Dust and dropped screws must not reach the rails and ball screw of a linear stage. This cover closes the gap between an end wall and the moving carriage.

Take the wall's inner face as y = 0 and the ledges it slides on as z = 0. The gap is 67 mm at mid-travel, 17 to 117 in use, and 11 to 123 at the hard stops. The side walls stand 96 mm apart. Their ledges leave 92 mm open between them, and a rim lies 7 mm above the ledges. At both ends the cover is clamped at z = 5 on seats 6 mm long, under a strip 84 mm wide with M2 screws: three in the wall, at x = 0 and ±29, and four in the carriage, at x = ±17 and ±29.

It moves at 100 mm/s for up to 2,500 km and must neither pull on the carriage nor jam. Each stage takes two, so 600 a year.

Eleven pleats in one sheet of polyester coated with polyurethane, 0.15 mm thick. The shut length decides the cloth: 22 layers with folds of 0.15 mm inside radius pack to about 10 mm, inside the 11 left at the hard stop.

Each flank but the first and last is about 6.8 mm long. Shut, the pleats stand 6.7 mm high under the 7 mm rim. Stretched, there is about 148 mm of cloth for a gap of at most 123, so the cover never draws taut.

At 95 mm wide it rests 1.5 mm on each ledge and keeps 0.5 mm to the side walls. The sheet runs on at each end as a level flap, 84 mm wide, with five 2.4 mm holes, so that either end fits the wall or the carriage. Nothing is glued.

The blank is cut flat by laser and every fold is set hot over a form, which needs no mould. The folds' life over 2,500 km has to be tested.

The part in FreeCAD (millimetres):

```python
"""Bellows. One sheet folded to a zigzag, with a narrower flap at each end. It spans from y = 0, the wall's face, to the carriage. Heights are measured from the stage's mounting face: the ledges lie at z = 27.5."""

import math

import FreeCAD as App
import Part
from FreeCAD import Vector


def grid(xs, ys):
    return [(x, y) for x in xs for y in ys]


def both(value, about=0):
    return (about - value, about + value)


CLEARANCE = {2: 2.4, 2.5: 2.9, 3: 3.4, 4: 4.5, 6: 6.6}
TABLE = 100
MID_Y = 125  # the table's centre at mid-travel
HEIGHT = 36
RIM_T = 1.5
BASE_H = HEIGHT - RIM_T
FRONT_WALL = 8
FLAP_Z = 32.5  # the bellows' flaps are clamped at this height, on the end ribs and in the end walls
STRIP_L = 84
STRIP_W = 6
STRIP_INNER, STRIP_OUTER = 17, 29
WALL_XS, RIB_XS = (0, *both(STRIP_OUTER)), (*both(STRIP_INNER), *both(STRIP_OUTER))
STRIP_XS = sorted({*WALL_XS, *RIB_XS})
BELLOWS_L = MID_Y - TABLE / 2 - FRONT_WALL
PLEATS = 11
BELLOWS_W, FABRIC_T, FOLD_R = 95, 0.15, 0.15  # folded shut it is 10 long, in 17 at full travel and 11 at the metal stop
VALLEY_Z, CREST_Z = 27.6, 34.2  # where the flanks' lines cross; shut, it is 6.7 high in the 7 between ledge and rim
FOLD_START, FLAP_NECK = 0.3, 1  # from the clamp to the first fold, and to the full width
FOLD_MID = FOLD_R + FABRIC_T / 2
FOLD_STEP = (BELLOWS_L - 2 * FOLD_START) / (2 * PLEATS)
FLAP_MID = FLAP_Z + FABRIC_T / 2
ZIGZAG = [(-STRIP_W, FLAP_MID), (FOLD_START, FLAP_MID),
          *[(FOLD_START + k * FOLD_STEP, VALLEY_Z if k % 2 else CREST_Z) for k in range(1, 2 * PLEATS)],
          (BELLOWS_L - FOLD_START, FLAP_MID), (BELLOWS_L + STRIP_W, FLAP_MID)]


def fold(before, corner, after):
    """Start, middle and end of a fold's arc, each as (point, direction of travel)."""
    u = (corner - before).normalize()
    v = (after - corner).normalize()
    half = u.getAngle(v) / 2
    reach = FOLD_MID * math.tan(half)
    inward = (v - u).normalize()
    middle = corner + inward * (FOLD_MID / math.cos(half) - FOLD_MID)
    return [(corner - u * reach, u), (middle, (u + v).normalize()), (corner + v * reach, v)]


def side(path, offset):
    """Edges of one side of the sheet, and the side's two end points."""
    pts = [p + Vector(1, 0, 0).cross(d) * offset for p, d in path]
    edges = []
    for i in range(0, len(pts) - 1, 3):
        edges.append(Part.LineSegment(pts[i], pts[i + 1]).toShape())
        if i + 3 < len(pts):
            edges.append(Part.Arc(pts[i + 1], pts[i + 2], pts[i + 3]).toShape())
    return edges, pts[0], pts[-1]


corners = [Vector(-BELLOWS_W / 2, y, z) for y, z in ZIGZAG]
path = [(corners[0], Vector(0, 1, 0))]
for before, corner, after in zip(corners, corners[1:], corners[2:]):
    path += fold(before, corner, after)
path.append((corners[-1], Vector(0, 1, 0)))

lower, lower_start, lower_end = side(path, -FABRIC_T / 2)
upper, upper_start, upper_end = side(path, FABRIC_T / 2)
outline = [*lower, Part.LineSegment(lower_end, upper_end).toShape(),
           *reversed(upper), Part.LineSegment(upper_start, lower_start).toShape()]
profile = Part.Face(Part.Wire(outline))
bellows = profile.extrude(Vector(BELLOWS_W, 0, 0))

# narrow the flaps
cutters = [Part.makeBox(STRIP_L, 2 * STRIP_W, BASE_H, Vector(x - STRIP_L / 2, y - STRIP_W, 0))
           for x, y in grid(both(STRIP_L), both(BELLOWS_L / 2 - FLAP_NECK + STRIP_W, BELLOWS_L / 2))]
# screw holes in the flaps
cutters += [Part.makeCylinder(CLEARANCE[2] / 2, BASE_H, Vector(x, y, 0))
            for x, y in grid(STRIP_XS, both((BELLOWS_L + STRIP_W) / 2, BELLOWS_L / 2))]
bellows = bellows.cut(cutters)

result = bellows
Part.show(result)
```
